An air cylinder carries part of the weight of a robot's lifting ram. It pulls upward on a bracket at the ram's side, and the ram's thin wall needs protection there. Datum: the bracket arm's underside.
- Ram: a tube in mild steel with a 6 mm wall. Its side is 150 mm wide, of which the middle 126 mm is flat.
- The arm's end is 60 wide and 30 high. Two ribs, 8 mm thick and 40 apart, stand 210 mm high on top of it.
- The pull is 2.1 kN, or 2.7 kN if the pressure regulator fails, 122 mm from the wall. It varies little and is on nearly all the time.
- All joints are welded. 40 a year.

The pull makes 2.7 kN × 122 mm = 330 N m at the wall. Without a pad, two 8 mm rib edges would press that into a 6 mm wall near its middle, where it is softest.

A 12 mm plate, twice the wall's thickness, spreads it. At 90 mm wide it reaches toward the tube's stiff corners, yet stays on the flat with 18 mm a side for its own weld. At 280 mm high it runs from 20 mm below the arm to 20 mm above the ribs, which leaves a ledge for the beads all round. Beside the arm the ledge is 15 mm.

The corners have a 6 mm radius, so the weld runs round them without a stop. There are no holes. The plate is laser-cut from S235, which welds well to the ram, then tumbled, and painted after welding.

The part in FreeCAD (millimetres):

```python
"""Rod pad, lying on the face that is welded to the ram. Its height runs along y, and the arm's underside is at y = -120."""

import FreeCAD as App
import Part
from FreeCAD import Vector

ROD_PAD = (90, 280, 12)


size = ROD_PAD
r = 6

piece = Part.makeBox(size[0], size[1], size[2], Vector(-size[0] / 2, -size[1] / 2, 0))
corners = [e for e in piece.Edges if abs(e.CenterOfMass.z - size[2] / 2) < 0.001 and e.BoundBox.ZLength > size[2] / 2]
piece = piece.makeFillet(r, corners)

result = piece
Part.show(result)
```
